Two upright steel rails form the fixed outer frame of a forklift mast. This part joins them behind, at two heights, and keeps them parallel. Datum: the rails' rear faces and the mast's centreline.

- Rails: rear flanges from 305 to 350 either side.
- Between and behind them must pass two lift cylinders, 55 mm in diameter, centred at ±303 and 65 back, and hoses as far as 140 back.
- A flat mesh guard is screwed on in a plane 154 back, with M8 at ±240. The truck's body begins at 173.
- A hose clamp sits on the right outer side, in line with the rail's outer edge: M6 at 30 and 60 back.
- Load: 14.7 kN carried 50 mm off centre, on guides 450 apart, pushes a rail sideways 70 ahead of the datum.
- At the lower place, the plate on which the cylinders stand is fixed to this part's lower edge. Each cylinder pushes down with up to 24.7 kN.
- 400 a year.

A straight bar across the rails would cut through the cylinders and hoses, so the tie has to go round them. It is one strip, 10 × 85 mm, laser-cut and bent into a U with 16 mm inside radii. Bending saves two corner welds.

Its arms end on the rails' rear flanges, flush with their outer edges at 350. Inside they leave 9.5 mm beside the cylinders. The back lies from 144 to 154, behind the hoses and in the guard's plane.

The side push is 14.7 × 50/450 = 1.6 kN. It acts 219 mm from the middle of the back, so it bends the arm with 358 N m. If one tie took it all, that would be about 280 MPa at the guard's M8 thread: too much for S235, but within S355.

Guard and clamp threads are cut at mid-height. Both ties get them, so there is only one part to stock.

The lower tie also stiffens the cylinders' plate. If its arms took the whole push, each would be bent by 24.7 kN × 65 mm = 1.6 kN m, or 133 MPa on its 10 × 85 mm.

CAD program (OpenSCAD, mm):

```openscad
// Outer tie. The rails' rear faces lie at y = 800, the mast's centreline at x = 0 and the tie's lower edge at z = 0.

$fn = 96;

LOOP_CLAMP_Y = 800;
LOOP_CLAMP_EARS = [[30, 0], [60, 0]];
MAST_Y = 730;
MAST_D = 140;
MAST_REAR = MAST_Y + MAST_D / 2;
OUTER_X = 350;
TIE_T = 10;
TIE_H = 85;
TIE_R = 16;
TIE_REAR = 954;
GUARD_SCREW_X = [-240, 240];

eps = 0.01;

// A rectangle about x = 0 with its two rear corners rounded.
module outline(half, front, rear, radius) {
    hull() {
        translate([-half, front])
            square([2 * half, rear - radius - front]);
        for (side = [-1, 1])
            translate([side * (half - radius), rear - radius])
                circle(r = radius);
    }
}

// Sheet folded into a U that opens towards the mast, with TIE_R inside each bend.
module mast_tie(half, rear, height = TIE_H) {
    linear_extrude(height)
        difference() {
            outline(half, MAST_REAR, rear, TIE_R + TIE_T);
            outline(half - TIE_T, MAST_REAR - eps, rear - TIE_T, TIE_R);
        }
}

module outer_tie() {
    difference() {
        mast_tie(OUTER_X, TIE_REAR);

        // Guard screws
        for (x = GUARD_SCREW_X)
            translate([x, TIE_REAR + eps, TIE_H / 2])
                rotate([90, 0, 0])
                    cylinder(d = 8, h = TIE_T + 2 * eps);

        // Loop clamp ears
        for (ear = LOOP_CLAMP_EARS)
            translate([OUTER_X - TIE_T - eps, LOOP_CLAMP_Y + ear[0], TIE_H / 2 + ear[1]])
                rotate([0, 90, 0])
                    cylinder(d = 6, h = TIE_T + 2 * eps);
    }
}

outer_tie();
```
